Design the plug that throttles the oil in a knee damper. A small motor turns it 90°, from open to shut, with only 0.03 Nm to spare.

Datum: the floor of the bronze bush in which it turns; heights upward.
- Bush bore: 6 mm, 11.5 mm deep, open at the top to the low-pressure oil.
- Two opposed 2 mm ports in the bush, at 6.5 mm, bring oil at up to 125 bar.
- Below the floor, a 3 mm hole with an O-ring guides the stem. This seal must never see the working pressure.
- The motor's coupling grips the stem from 5.75 to 9 mm below the floor. Its hole is D-shaped, with the flat 1.02 mm from the axis. When the valve is open, this flat faces one of the bush ports; to shut, the stem turns anticlockwise, seen from above.
- Near the shut position, resistance must change gradually.
- Oil from -10 to 90 °C, with a movement at every step. 10,000 a year, two per damper.

With so little torque, the oil must not press the plug to one side. A 2 mm hole therefore goes right across it, level with both bush ports, and the side forces cancel. Oil flows inward and leaves upward through a 3.5 mm bore.

The plug is 5.98 mm in a 6 mm bush: 0.01 mm of gap a side turns freely and leaks little. That fit has to last, so it is turned in 420 stainless, hardened and ground.

Beside each port a shallow flat, 0.5 mm wide and 0.35 mm deep, runs out to nothing about 63° from the port. As the plug turns, the 2 mm holes part at about 39°. From there to about 70° the passage hardly changes, because the flat is only 0.25 mm deep at the port's edge; then it shrinks gradually, and closes at about 82°. The shut sector that remains is about 58° wide.

Leakage creeping down toward the stem meets a ring groove, which a 1 mm hole drains into the low-pressure bore. The O-ring below sees only that pressure. The stem's last 3.5 mm has a flat for the coupling.

The model, in CadQuery:

```python
"""Rotary valve."""

import cadquery as cq

DRILL_POINT = 0.3  # length of a 118 degree point, in diameters
OIL_WAY = 3.5
INLET_Z = 56.5
VALVE_BUSH_Z = 44.5
VALVE_Z = 50
VALVE_D = 6
VALVE_TOP = 61.5
CROSS_PORT = 2
STEM_LENGTH = 9
STEM_FLAT = 1
VALVE_R = VALVE_D / 2 - 0.01
VALVE_LENGTH = VALVE_TOP - VALVE_Z - 0.2
VALVE_OUTSIDE = [(1.2, -STEM_LENGTH), (1.48, 0.3 - STEM_LENGTH), (1.48, 0), (VALVE_R, 0), (VALVE_R, VALVE_LENGTH - 0.6), (VALVE_R - 0.4, VALVE_LENGTH)]
METERING = (35, 0.35, 0.5)  # metering slits: angle from the port, depth, width
DRAIN_GROOVE, DRAIN_D = (5.4, 3.1, 4.2), 1  # keeps the working pressure off the stem's seal
STEM_GUIDE = VALVE_Z - VALVE_BUSH_Z
VALVE_HOLLOW = 7.8


def middle(groove):
    return (groove[1] + groove[2]) / 2


port = INLET_Z - VALVE_Z
angle, depth, width = METERING
groove_d, groove_low, groove_high = DRAIN_GROOVE

valve = (
    cq.Workplane("XZ")
    .polyline([(0, -STEM_LENGTH), *VALVE_OUTSIDE, (0, VALVE_LENGTH)])
    .close()
    .revolve(360, (0, 0, 0), (0, 1, 0))
)
groove = (
    cq.Workplane("XY", origin=(0, 0, groove_low))
    .circle(VALVE_D)
    .circle(groove_d / 2)
    .extrude(groove_high - groove_low)
)
hollow = (
    cq.Workplane("XZ", origin=(0, 0, VALVE_LENGTH))
    .polyline([(0, 0), (OIL_WAY / 2, 0), (OIL_WAY / 2, -VALVE_HOLLOW), (0, -VALVE_HOLLOW - DRILL_POINT * OIL_WAY)])
    .close()
    .revolve(360, (0, 0, 0), (0, 1, 0))
)
cross_port = cq.Workplane("YZ", origin=(0, 0, port)).circle(CROSS_PORT / 2).extrude(VALVE_D, both=True)
drain = cq.Workplane("XZ", origin=(0, 0, middle(DRAIN_GROOVE))).circle(DRAIN_D / 2).extrude(-VALVE_D / 2)
valve = valve.cut(groove).cut(hollow).cut(cross_port).cut(drain)

slit = cq.Workplane("XY").box(5, 10, width, centered=(False, True, True)).translate((VALVE_R - depth, 0, port))
for turn in (-angle, 180 - angle):
    valve = valve.cut(slit.rotate((0, 0, 0), (0, 0, 1), turn))

flat = (
    cq.Workplane("XY")
    .box(5 - STEM_FLAT, 10, STEM_LENGTH - STEM_GUIDE, centered=(False, True, False))
    .translate((-5, 0, -STEM_LENGTH))
)
result = valve.cut(flat)
```
